Liquid spilled into a heater's well must not creep along the heater and sensor sheaths to their wire ends. A seal is needed at each end of the heated bed.

- It lies between the bed's end face, 50 mm wide and 16 mm high, and a sheet wall 1.2 mm away. The wall is flat from 1 mm above the bed's underside.
- Positions across are from the end face's middle, all 8.5 mm above the underside. A 10 mm sheath passes at 0 and a 6 mm one at −11. M3 screws pass at −19 and 10 and draw the wall in.
- At the other end there is no 10 mm sheath, but an open 9.5 mm bore that must stay dry.
- One pattern serves both ends.
- It sees up to 145 °C at the bed, and up to 200 °C at the 10 mm sheath, for years.
- 3,000 a year are needed.

Silicone rubber stays elastic at 145 °C, and a flat sheet is all the gap needs. Round the 10 mm sheath, at up to 200 °C, an ordinary grade would harden within years, so the sheet must be a heat-stabilised one, rated for 250 °C. How long it keeps its grip there has to be tested. At 1.5 mm thick it is squeezed to 1.2 mm, a fifth of its thickness. Whether the two screws squeeze it evenly has to be tested.

The outline is 39 x 14.5 mm. It starts 1 mm above the underside, where the wall has become flat, and stops 0.5 mm below the bed's top.

The sheath holes are 9.7 and 5.7 mm, each 0.3 mm under size, so the rubber grips the metal as well as sealing the faces. At the end without a heater, the larger hole simply rings the open 9.5 mm bore.

Only 2.2 mm of rubber remains above the large hole. Such narrow webs distort under a steel-rule die, so the pieces are laser cut. Screw holes are 3.4 mm.

The model, in FreeCAD:

```python
"""Gasket. Lies between the bed and the liner's end wall and grips the sheaths, so that a spill in the well can't reach their lead ends"""

import FreeCAD as App
import Part
from FreeCAD import Vector

CLEAR = {3: 3.4, 4: 4.5}
BED_H = 16
BED_AXIS = 8.5
HEATER = dict(across=0, d=10)
FUSE = dict(across=-11, d=6)  # fuse and sensor lie free in thermal paste
KEEPER_SCREWS = [(-19, BED_AXIS), (10, BED_AXIS)]
KEEPER_X = (-24, 15)
KEEPER_Z = (1, 18)
GASKET_TOP, GASKET_T, GASKET_GRIP = BED_H - 0.5, 1.5, 0.3  # 0.3 N m on the M3 screws squeezes it by a fifth
PAD_R = 1


def end_holes(more):
    """For two sheaths, wider than they are by "more" (narrower where it is negative), and for the M3 screws."""
    holes = []
    for cartridge in (HEATER, FUSE):
        holes.append(Part.makeCylinder((cartridge["d"] + more) / 2, GASKET_T + 2, Vector(cartridge["across"], BED_AXIS, -1)))
    for x, y in KEEPER_SCREWS:
        holes.append(Part.makeCylinder(CLEAR[3] / 2, GASKET_T + 2, Vector(x, y, -1)))
    return holes


def end_plate(top):
    plate = Part.makeBox(KEEPER_X[1] - KEEPER_X[0], top - KEEPER_Z[0], GASKET_T, Vector(KEEPER_X[0], KEEPER_Z[0], 0))
    corners = [e for e in plate.Edges if abs(e.CenterOfMass.z - GASKET_T / 2) < 1e-6]
    return plate.makeFillet(PAD_R, corners)


gasket = end_plate(GASKET_TOP).cut(end_holes(-GASKET_GRIP))

result = gasket
Part.show(result)
```
